An alternator's end bracket carries the rotor's rear bearing. It must bolt to the rear end of a steel barrel whose 8 mm wall is too thin for threads. Design the ring round the barrel that takes the bolts.

Datum is the barrel's rear end face and the shaft line. The barrel is 392 mm outside. The bracket butts on that face with a rim of 437 mm, and flat covers lie against the rim at both sides, so nothing may stand out beyond it. Its eight 11 mm holes lie on a 417 mm circle, the first 22.5° from horizontal. M10 x 30 bolts come from behind through 16 mm of bracket, each tightened to 25 kN.

The alternator's foot begins 16 mm in front of the datum face. The joint must be square to the shaft. Make 300 a year.

The barrel needs a solid rim that holds threads and gives the bracket a true face. Flat bar of S235, rolled on edge into a hoop, welds readily to the barrel. A ring cut from plate would turn its 392 mm middle into scrap, which is 80 % of the disc.

The ring fits the barrel at 392 mm and ends at the bracket's 437 mm, so the covers pass it. Facing and drilling wait until it is welded on, because welding would pull a finished face out of square and tilt the bearing.

It is 14 mm thick, which uses all of the bolt that is left beyond the bracket and stays 2 mm clear of the foot. With half the thread's cylinder carrying, 25,000 / (0.5 x π x 10 x 14) = 114 MPa of shear, below the 135 MPa or so at which S235 yields.

The eight holes are tapped right through, so no nut has to be held behind them.

The model, in CadQuery:

```python
"""Rear ring. X points to the rear: the ring's front face is at x = 0, and its rear face, flush with the barrel's end, at x = 14. The shaft line runs 650 above the origin."""

import cadquery as cq

AXIS_Z = 650  # height of the shaft line
AXIS = (0, AXIS_Z)
BARREL_D = 392
RING_D = 437
RING_T = 14
RING_CIRCLE = 417

hole = 10

result = (
    cq.Workplane("YZ")
    .center(*AXIS)
    .circle(RING_D / 2)
    .circle(BARREL_D / 2)
    .polarArray(RING_CIRCLE / 2, 22.5, 360, 8)
    .circle(hole / 2)
    .extrude(RING_T)
)
```
